- One of three cutting blades that swing freely under a mower's disc and fold back when they hit something.
- Pivot: 67 mm from the disc's axis, a shoulder of 5.5 mm diameter. The gap between the screw's head (9.2 mm) and the disc is 1.2 mm.
- The disc turns at 3,200 rpm, in either direction.
- The three together must cut a circle of at least 160 mm. A fixed shield ends 95 mm from the axis.
- Wet grass, sap, grit and now and then a stone.
- The owner replaces them, so they are a wear part: 60,000 a year in new mowers, plus spares.

A strip of 35 × 18 × 0.6 mm weighs only 2.5 g, so it brings little energy to a stone or a finger. Its hole lies 12.5 mm from one end. The other end then reaches 67 + 22.5 = 89.5 mm from the axis, for a 179 mm cut inside the shield. The centre of mass lies 5 mm beyond the pivot, so rotation swings the blade out.

It pulls with 0.0025 × 335² × 0.072 = 20 N. Beside the hole about 6 mm² of steel remains, which makes some 3 MPa.

The 5.8 mm hole leaves 0.3 mm on the shoulder, and the thickness half of the 1.2 mm gap, so grit doesn't jam it. Both long edges are ground at 16 degrees, because the disc runs both ways. Stainless 420 is blanked soft, then hardened to 52 HRC to hold its edge.

The model, in CadQuery:

```python
"""Blade. The origin lies on the pivot's axis, 67 mm from the disc's, at the blade's underside; x points away from the disc's axis."""

import math
import cadquery as cq

SIDES = (-1, 1)  # left and right
BLADE = (35, 18, 0.6)
BLADE_HOLE = 5.8
BLADE_HEEL = 12.5
BEVEL = 16

length, width, thick = BLADE
run = thick / math.tan(math.radians(BEVEL))
blade = (
    cq.Workplane("XY")
    .moveTo(length / 2 - BLADE_HEEL, 0)
    .rect(length, width)
    .extrude(thick)
    .edges("|Z")
    .fillet(1)
    .faces(">Z")
    .workplane(origin=(0, 0, 0))
    .hole(BLADE_HOLE)
)
for side in SIDES:
    bevel = (
        cq.Workplane("YZ")
        .polyline([(side * width / 2, 0), (side * width / 2, thick), (side * (width / 2 - run), thick)])
        .close()
        .extrude(length, both=True)
    )
    blade = blade.cut(bevel)

result = blade
```
